The cover closes a robot's spindle motor from below and carries the rotor's lower bearing. Heights count from its joint with the motor housing, upwards positive.

1. The housing is 138 mm outside and 116 inside, with six M4 threads on a 127 mm circle for screws 12 mm long.
2. The bearing, 35 × 47 × 7, lies from −4 to +3. Its outer ring must be free to slide along the axis.
3. A wave spring under that ring, 42 to 46.5 mm across, gives 110 N when pressed to 1.5 mm.
4. The spindle shaft, 13 mm across, slides through the middle. It goes in from below once the cover is on, with two nuts on it, 24 mm across, whose keys reach 13.5 mm from the axis. The nuts' retaining ring follows the same way.
5. A side load on the tool puts up to 1.2 kN on the bearing.
6. A chuck rises to 53 mm below the joint.
7. Drilling dust is about. Two are needed a year.

The bearing has to be in line with the one in the housing, so the cover centres itself: a spigot 3 mm high fits the 116 mm bore. It is turned from 6061-T6 bar, with spigot and bearing seat cut together.

The seat is 47 mm across and 8.5 deep: 7 for the bearing and 1.5 for the pressed spring. It is bored to H7, 47.000 to 47.025 mm, so that the outer ring can slide. In a cover 8 mm thick plus the spigot, that leaves a floor of 2.5 mm, which only has to bear the spring.

The hole in the floor is 38 mm. It clears the shaft, lets the nuts with their keys and retaining ring through, and leaves a shelf under the whole spring. Dust can pass it, so the shaft needs wiping after drilling.

The six M4 heads sink 4.5 mm, so nothing stands out below. That leaves 3.5 mm under each head, and the screws reach 8.5 mm into the housing.

The model, in build123d:

```python
"""Spindle cover. Its joint with the motor housing lies at z = -51, and z points up."""

import math
from build123d import *

CLEARANCE = {3: 3.4, 4: 4.5, 5: 5.5, 6: 6.6, 8: 9, 10: 11}
COUNTERBORE = {3: 6, 4: 8, 5: 9.5, 6: 11}
PILOT_PLAY = 0.05
LEAD_IN = 0.5
HUB_BEARING = (35, 47, 7)
DRUM_D = 138
DRUM_H = 59
LID_T = 8
LID_SPIGOT_H = 3
LID_PCD = 127
LID_SCREWS = 6
LID_SINK = 4.5
LID_BORE = 38
SPRING_H = 1.5
FIELD_D = 116
LID_Z = LID_T - DRUM_H
LOWER_BEARING_Z = LID_Z + LID_SPIGOT_H - HUB_BEARING[2]
DOWN = (Align.CENTER, Align.CENTER, Align.MAX)
FLIP = Rot(180, 0, 0)


def polar(r, angle):
    return r * math.cos(math.radians(angle)), r * math.sin(math.radians(angle))


def bolt_circle(pcd, count, start=0, centre=(0, 0)):
    return at_angles(pcd, [start + 360 * k / count for k in range(count)], centre)


def at_angles(pcd, angles, centre=(0, 0)):
    return [(centre[0] + x, centre[1] + y) for x, y in (polar(pcd / 2, a) for a in angles)]


def beneath(z, spots):
    return [Pos(x, y, z) * FLIP for x, y in spots]


def broken(profile):
    """A closed (r, z) profile, with a chamfer at each corner that is given as (r, z, chamfer)."""
    points = []
    for k, (r, z, *size) in enumerate(profile):
        for other in (profile[k - 1], profile[(k + 1) % len(profile)]) if size else ():
            share = size[0] / math.dist((r, z), other[:2])
            points.append((r + (other[0] - r) * share, z + (other[1] - z) * share))
        points += [] if size else [(r, z)]
    return points


def section(profile):
    """The half section of a round piece."""
    with BuildSketch(Plane.XZ) as half:
        with BuildLine():
            Polyline(broken(profile), close=True)
        make_face()
    return half.sketch


def drill(places, d, depth, point=False):
    with Locations(*places):
        Cylinder(d / 2, depth, align=DOWN, mode=Mode.SUBTRACT)
    if point:
        with Locations(*[p * Pos(0, 0, -depth) for p in places]):
            Cone(0, d / 2, 0.3 * d, align=DOWN, mode=Mode.SUBTRACT)


def counterbore(places, size, sink, through):
    drill(places, CLEARANCE[size], through)
    drill(places, COUNTERBORE[size], sink)


def lid_profile():
    spigot, top, floor = (FIELD_D - PILOT_PLAY) / 2, LID_Z + LID_SPIGOT_H, LOWER_BEARING_Z - SPRING_H
    return [(LID_BORE / 2, -DRUM_H, LEAD_IN), (DRUM_D / 2, -DRUM_H, 2 * LEAD_IN), (DRUM_D / 2, LID_Z, LEAD_IN), (spigot, LID_Z), (spigot, top, LEAD_IN),
            (HUB_BEARING[1] / 2, top, LEAD_IN), (HUB_BEARING[1] / 2, floor), (LID_BORE / 2, floor)]


with BuildPart() as cover:
    revolve(section(lid_profile()), Axis.Z)
    counterbore(beneath(-DRUM_H, bolt_circle(LID_PCD, LID_SCREWS)), 4, LID_SINK, LID_T)

result = cover.part
```
